A robot joint is zeroed by a sprung pin that drops into a notch on the rim of the neighbouring link. This part carries the pin's cartridge across the gap between the two links. Take the mounting face as datum: it has two M6 threads 14 mm apart, square to the reach, and lies 3 mm above the rim. The notch is 75 mm from the line of the threads.

The cartridge screws in by an M12×1 thread and has a 19 mm hexagon. Its pin reaches 20 mm below the face it is set to, and must rest 1 mm clear of the rim. A hand-held probe presses with about 50 N. Each robot has two such joints, which makes 1,600 pieces a year.

The height follows from the pin. Its tip must stand 1 mm over the rim, which is 2 mm below the mounting face, so the cartridge's face belongs 20 − 2 = 18 mm above it. A plain bar 18 mm thick gives that with no step to mill.

I saw it from bright S235 flat, 96 × 26 mm, and drill and tap it in a jig. The jig sets the 75 mm between screws and thread. It also places the two dowel holes, which are drilled 3.8 mm there and reamed when the bridge is fitted. The M12×1 thread runs right through.

The 26 mm width takes the two M6 heads side by side with 4 mm between them, and is wider than the cartridge's hexagon over its corners. The screw holes are 6.2 mm, closer than usual, but that alone does not bring the bridge back to its place. With 0.1 mm of play either way at screws 14 mm apart, the pin could swing 0.2 / 14 × 75 = 1.1 mm to either side, which is 0.4° on a rim of 310 mm, and a bridge that has been taken off would spoil the zero. So two m6 dowels, 4 mm thick and 24 mm long, hold it in H7 holes on its centreline, 5 mm to either side of the screws' line. The holes are reamed on into the mounting face, 8 mm deep, with the bridge screwed down; I ask the designers of the links that carry the bridges to put them on their drawings. With at most 0.008 mm of play in each of the two parts, the dowels leave the pin 2 × 0.008 / 10 × 75 = 0.12 mm to either side, or 0.04°. Under 50 N the bar bends 50 × 75³ / (3 × 210,000 × 12,636) = 0.003 mm, which does not disturb the zero.

The model, in CadQuery:

```python
"""Gauge bridge."""

import cadquery as cq

BRIDGE_SIZE, BRIDGE_SPAN, BRIDGE_SCREWS = (96, 26, 18), 75, [(0, -7), (0, 7)]  # carries the pin's cartridge across the joint
BRIDGE_DOWEL_D, BRIDGE_DOWELS = 4, [(-5, 0), (5, 0)]  # bring the bridge back to its place; reamed on into the mounting face

GAUGE_THREAD = (12, 1)


def make_gauge_bridge():
    return (
        cq.Workplane("XY", origin=(-9, 0, 0))
        .box(*BRIDGE_SIZE, centered=(False, True, False))
        .faces(">Z")
        .workplane(origin=(0, 0, 0))
        # gauge cartridge
        .pushPoints([(BRIDGE_SPAN, 0)])
        .hole(GAUGE_THREAD[0])
        # screw holes
        .pushPoints(BRIDGE_SCREWS)
        .hole(6.2)
        # dowel holes
        .pushPoints(BRIDGE_DOWELS)
        .hole(BRIDGE_DOWEL_D)
    )


result = make_gauge_bridge()
```
